A small servo motor stands shaft down in a robot's arm, and needs a mount that also tensions its belt by ±1.5 mm and carries off 22 W of heat.

Datum: the motor's axis, with x along the belt. The motor has a 40 mm flange, a 30 mm pilot 2.5 mm high, and four M4 × 12 screws that pass through 5 mm of flange on a 46 mm circle. Two aluminium posts, 25 × 8 mm, end below it at x = −25.6, y = ±31. Each passes two M4 screws, 7 mm either side of its middle. A second motor, 40 mm square, rises through the same level at x = −46.3. Sheet walls stand at y = ±36.5. The belt pulls about 62 N, 13 mm below the posts' tops. 500 a year.

The second motor stands exactly where a plain rectangle would join the posts. So the plate is nearly square under its own motor, with two ears that reach round the neighbour: 14 mm wide, and 2 mm clear of its sides. Across the ears it measures 72 mm, 0.5 mm short of each wall.

6061 carries the heat from flange to posts, and each ear lies flat on its post for that reason. At 6 mm thick, the plate gives the motor's screws a full M4 thread without nuts, which would have to be held from below while the motor is screwed on at the bench.

The outline, a 30.2 mm hole for the pilot and four slots are laser cut; the threads are tapped afterwards. The slots are 4.5 mm wide and let the plate slide ±1.5 mm along the belt before its screws are tightened.

The part in build123d (millimetres):

```python
"""Lift plate."""

import math
from types import SimpleNamespace as Sizes
from build123d import *

OUTER_LENGTH = 175
CLEAR = {3: 3.4, 4: 4.5, 5: 5.5, 8: 9}
LIFT_KEY = Sizes(size=3, long=16, seat=1.8, way=1.4, start=7)  # makers of 40 mm servo motors give their 8 mm shaft this size
FRAME_40 = Sizes(side=40, corner=54, flange=5, pilot=30, pilot_high=2.5, pcd=46, shaft=8, shaft_long=25, encoder=22)
BELT_PITCH = 3
LIFT_PULLEY = Sizes(teeth=30, face=10, flanges=1, hub=8, hub_d=20, screw_z=15, bore=FRAME_40.shaft, key=LIFT_KEY)
SCREW_PULLEY = Sizes(teeth=36, face=10, spigot=2, bore=17)
LIFT_BELT = Sizes(long=246, wide=9)
MOTOR_PLATE = Sizes(half=21, thick=6, corner=2, ear=13.8, ear_half=36, notch=2, slide=1.5)  # an ear lies on each post
LIFT_POST_X = 76
POST_Y = 31
POST_SCREWS = 7


def pitch_r(pulley):
    return pulley.teeth * BELT_PITCH / (2 * math.pi)


def centres(belt, small, large):
    """Centre distance that a stock belt gives."""
    free = belt.long - math.pi * (pitch_r(small) + pitch_r(large))
    return round((free + math.sqrt(free**2 - 8 * (pitch_r(large) - pitch_r(small)) ** 2)) / 4, 1)


LIFT_X = OUTER_LENGTH - centres(LIFT_BELT, LIFT_PULLEY, SCREW_PULLEY)
UP = (Align.CENTER, Align.CENTER, Align.MIN)
ORIGIN = [(0, 0)]


def circle_of(pcd, count, start=0, x=0):
    angles = [math.radians(start + 360 * k / count) for k in range(count)]
    return [(x + pcd / 2 * math.cos(a), pcd / 2 * math.sin(a)) for a in angles]


def disc(d, z0, z1, at=ORIGIN, mode=Mode.ADD, plane=Plane.XY):
    with Locations(*[plane * Pos(x, y, min(z0, z1)) for x, y in at]):
        Cylinder(d / 2, abs(z1 - z0), align=UP, mode=mode)


def bore(d, z0, z1, at=ORIGIN, plane=Plane.XY):
    disc(d, z0, z1, at, Mode.SUBTRACT, plane)


def prism(sketch, z0, z1, taper=0, mode=Mode.ADD, plane=Plane.XY):
    extrude(plane * Pos(0, 0, z0) * sketch, abs(z1 - z0), dir=plane.z_dir * math.copysign(1, z1 - z0), taper=taper, mode=mode)


def motor_bolts(frame, x=0):
    return circle_of(frame.pcd, 4, 45, x)


def posts(x=0):
    return [(x + i * POST_SCREWS, j * POST_Y) for i in (-1, 1) for j in (-1, 1)]


def motor_plate_outline(posts_x):
    """posts_x: how far the middle of the posts lies from the motor's axis."""
    plate = MOTOR_PLATE
    with BuildSketch() as flat:
        Rectangle(2 * plate.half, 2 * plate.half + 2 * plate.notch)
        with Locations((posts_x, 0)):
            Rectangle(2 * plate.ear, 2 * plate.ear_half)
        if posts_x - plate.ear < -plate.half - plate.notch:  # the ears reach round the other motor
            with Locations((-plate.half - plate.notch, 0)):
                Rectangle(2 * plate.ear, 2 * plate.half + plate.notch, align=(Align.MAX, Align.CENTER), mode=Mode.SUBTRACT)
        fillet(flat.vertices(), plate.corner)
        Circle(FRAME_40.pilot / 2 + 0.1, mode=Mode.SUBTRACT)
        with Locations(*posts(posts_x)):
            SlotCenterToCenter(2 * plate.slide, CLEAR[4], mode=Mode.SUBTRACT)
    return flat.sketch


posts_x = LIFT_POST_X - LIFT_X

with BuildPart() as plate:
    prism(motor_plate_outline(posts_x), 0, MOTOR_PLATE.thick)
    bore(4, 0, MOTOR_PLATE.thick, motor_bolts(FRAME_40))

result = plate.part
```
